A solvent waste cap seals on a bottle's flat rim, 25 to 34 mm across, through a springy ring backed by a rigid flange. From the flange's seal face downward come this ring, then a 0.25 mm PTFE film of the same outline, then the rim. The flange is flat out to 34 mm. Both layers are pushed over a 24.5 mm nose and must stay in a groove with a 24 mm core, whose height will be cut to suit them. Thread crests 35.2 mm across must pass over the stack. The clamp gives 200 N and advances 4.23 mm a turn. The ring must take up an uneven rim and keep pressing at 5 to 40 °C; the film keeps liquid off it, but not all vapour. The need is 600 a year.

The clamp puts 200 N on 417 mm² of rim, only 0.48 MPa. Solid rubber would hardly give at that, so the ring is closed-cell polyethylene foam, whose shut cells leave vapour no open path.

It is 1.5 mm thick. A grade that gives 25% at this pressure closes by 0.375 mm, enough to follow an uneven rim, and spreads the rise in torque over 32° of the clamp's turn. The grade and its creep are to be tested.

The outside is 34.5 mm, which covers the rim by 0.25 mm a side and clears the thread crests by 0.35 mm. The hole is 24 mm, the groove's own size: it stretches 2% over the nose, then closes and stays put.

A flat ring needs no mould. It is laser-cut from sheet of stock thickness. The film is punched to the same outline instead, as PTFE gives off toxic fumes, hydrogen fluoride among them, under a laser.

The model, in FreeCAD:

```python
"""Gasket, upward from its lower face, which lies on the film; the flange's seal face is at z = 1.5."""

import FreeCAD as App
import Part
from FreeCAD import Vector

GROOVE_D = 24  # keeps the liner, which stretches 2% over the nose
GASKET_D = 34.5
GASKET_T = 1.5
thickness = GASKET_T

gasket = Part.makeCylinder(GASKET_D / 2, thickness)
gasket = gasket.cut(Part.makeCylinder(GROOVE_D / 2, thickness))

result = gasket
Part.show(result)
```
